We need the ring that closes the front of a joint motor, holds its output bearing and offers a mounting face to the robot. Take the barrel's front seam as zero, forward positive, in mm.

The barrel is 57 across with a 48 bore and six M2 threads on 53, from 0°. The bearing is sealed on both sides and 44 outside, from -1.7 to 3.3; its outer ring is 41.2 inside. Behind it lies a shim, 45 across and nominally 0.5 thick, picked by depth gauge at assembly, on the ring gear at -2.2. The bearing must be clamped against that shim. Two 2 mm key pins on 48.4, at 45° and 225°, reach up to -0.6.

A 35 mm flange turns inside and ends at 5.8. Its retaining ring, 37.6 across, lies from 3.3 to 3.9.

The robot uses six M3 screws on 50, from 30°, and 3 mm dowels on 50 at 15° and 195°. Loads are 560 N radial, 100 N axial and 7 N m. Light rain. 10,000 yearly.

The ring has to centre the bearing on the barrel, so its 44.02 mm seat and 47.95 mm spigot are turned in one chucking. It is 6061-T6, milled from both sides and anodised.

A lip 1.5 mm thick holds the bearing's outer ring. It is relieved 0.8 mm deep out to 41.6 mm, which clears the retaining ring and the bearing's turning inner ring. Its 35.6 mm bore leaves 0.3 mm round the flange: little room for drops, and no added seal friction. The bearing's own seals stop the water that gets past.

The spigot stops 0.1 mm short of the ring gear, so the screws clamp the bearing through the shim and not the spigot. From lip to ring gear is 5.5 mm, just the bearing and a 0.5 mm shim, so the shim is picked to make the ring nip both.

The M2 heads sit in notches 4.2 mm wide and 3 mm deep, open at the rim, with 1.8 mm of metal beneath. The robot's M3 threads run through the full 4.8 mm body. Where these holes and the key pins meet the spigot, it is cut away locally.

CAD program (FreeCAD, mm):

```python
"""Front ring. The solid's zero is the spigot's end, 2.1 mm behind the barrel's front seam; the Z_ levels count from the motor's rear face."""

import math

import FreeCAD as App
import Part
from FreeCAD import Vector

BODY_D = 57
COVER_H = 6.6
PLATE_H = 4.8
BARREL_H = 28.8
FRONT_H = 4.8
EDGE = 0.3  # outer edges and lead-ins
BREAK = 0.2
SEAM = 0.1
FRONT_PLAY = 0.05
BOND_PLAY = 0.02  # H7 seat of the bearing's outer ring; retaining compound holds it when the aluminium warms
GLUE_GAP = 0.05
Z_PLATE = COVER_H
Z_BARREL = Z_PLATE + PLATE_H
Z_FRONT = Z_BARREL + BARREL_H
Z_FACE = Z_FRONT + FRONT_H
CLEAR = {2: 2.2, 2.5: 2.7}
CASE_M, CASE_PCD, CASE_SCREWS = 2, 53, 6
KEY_NOTCH = 2.5
MOUNT_M, MOUNT_PCD, MOUNT_HOLES, MOUNT_ANGLE = 3, 50, 6, 30
LOCATE_D, LOCATE_ANGLE = 3, 15
NOTCH_W, NOTCH_DEPTH = 4.2, 3
LIP_BORE = 35.6
LIP_T, LIP_RELIEF_D, LIP_RELIEF = 1.5, 41.6, 0.8
SCALLOP_D = 4  # clears a spigot where a hole comes through
OUT_OD = 44
OUT_W = 5
STOP_OD = 45
STOP_T = 0.5
Z_SNAP = Z_FACE - LIP_T
Z_OUT_BEARING = Z_SNAP - OUT_W
RING_OD = 48
RING_KEY_PCD = 48.4
RING_KEY_ANGLE = 45
RING_PLAY = 0.1
Z_STOP = Z_OUT_BEARING - STOP_T
Z_SPIGOT = Z_STOP + RING_PLAY


def polar(radius, angle):
    return radius * math.cos(math.radians(angle)), radius * math.sin(math.radians(angle))


def spaced(count, first=0):
    return [first + k * 360 / count for k in range(count)]


def circle_of(diameter, angles):
    return [polar(diameter / 2, angle) for angle in angles]


def profile(base, *corners):
    """Points (radius, height above base) of a turned section, from corners (diameter, level, chamfer)."""
    plain = [(corner[0] / 2, corner[1] - base) for corner in corners]
    points = []
    for k, (here, corner) in enumerate(zip(plain, corners)):
        if len(corner) == 2:
            points.append(here)
            continue
        for there in (plain[k - 1], plain[(k + 1) % len(plain)]):
            points.append(tuple(a + (b - a) * corner[2] / math.dist(here, there) for a, b in zip(here, there)))
    return [(round(r, 4), round(z, 4)) for r, z in points]


def section(points):
    corners = [Vector(r, 0, z) for r, z in points]
    return Part.Face(Part.makePolygon(corners + corners[:1]))


def radial_slots(diameter, angles, width, z, height, length=10):
    """Slots that run outward from a circle, with a round inner end."""
    start, end, half = diameter / 2, diameter / 2 + length, width / 2
    a, b = Vector(start, -half, z), Vector(end, -half, z)
    c, d = Vector(end, half, z), Vector(start, half, z)
    outline = Part.Wire([
        Part.LineSegment(a, b).toShape(),
        Part.LineSegment(b, c).toShape(),
        Part.LineSegment(c, d).toShape(),
        Part.Arc(d, Vector(start - half, 0, z), a).toShape(),
    ])
    slot = Part.Face(outline).extrude(Vector(0, 0, height))
    return [slot.rotated(Vector(0, 0, 0), Vector(0, 0, 1), angle) for angle in angles]


def cylinders(diameter, points, z, height):
    return [Part.makeCylinder(diameter / 2, height, Vector(x, y, z)) for x, y in points]


RING_KEYS = spaced(2, RING_KEY_ANGLE)
FRONT_PROFILE = profile(
    Z_SPIGOT, (STOP_OD + GLUE_GAP, Z_SPIGOT), (RING_OD - FRONT_PLAY, Z_SPIGOT, EDGE), (RING_OD - FRONT_PLAY, Z_FRONT), (BODY_D, Z_FRONT, SEAM),
    (BODY_D, Z_FACE, EDGE), (LIP_BORE, Z_FACE, BREAK), (LIP_BORE, Z_SNAP + LIP_RELIEF), (LIP_RELIEF_D, Z_SNAP + LIP_RELIEF), (LIP_RELIEF_D, Z_SNAP),
    (OUT_OD + BOND_PLAY, Z_SNAP), (OUT_OD + BOND_PLAY, Z_SPIGOT + STOP_T, EDGE), (STOP_OD + GLUE_GAP, Z_SPIGOT + STOP_T))
MOUNTS = circle_of(MOUNT_PCD, spaced(MOUNT_HOLES, MOUNT_ANGLE))
LOCATORS = circle_of(MOUNT_PCD, spaced(2, LOCATE_ANGLE))

top, spigot = Z_FACE - Z_SPIGOT, Z_FRONT - Z_SPIGOT
part = section(FRONT_PROFILE).revolve(Vector(0, 0, 0), Vector(0, 0, 1), 360)
part = part.cut(radial_slots(CASE_PCD, spaced(CASE_SCREWS), NOTCH_W, top - NOTCH_DEPTH, NOTCH_DEPTH))
part = part.cut(radial_slots(RING_KEY_PCD, RING_KEYS, KEY_NOTCH, 0, spigot))
part = part.cut(cylinders(SCALLOP_D, MOUNTS + LOCATORS, 0, spigot))
part = part.cut(cylinders(CLEAR[CASE_M], circle_of(CASE_PCD, spaced(CASE_SCREWS)), -1, top + 2))
part = part.cut(cylinders(MOUNT_M, MOUNTS, -1, top + 2))
part = part.cut([Part.makeCone(MOUNT_M / 2, MOUNT_M / 2 + SEAM, SEAM, Vector(x, y, top - SEAM)) for x, y in MOUNTS])
part = part.cut(cylinders(LOCATE_D, LOCATORS, -1, top + 2))

result = part.removeSplitter()
Part.show(result)
```
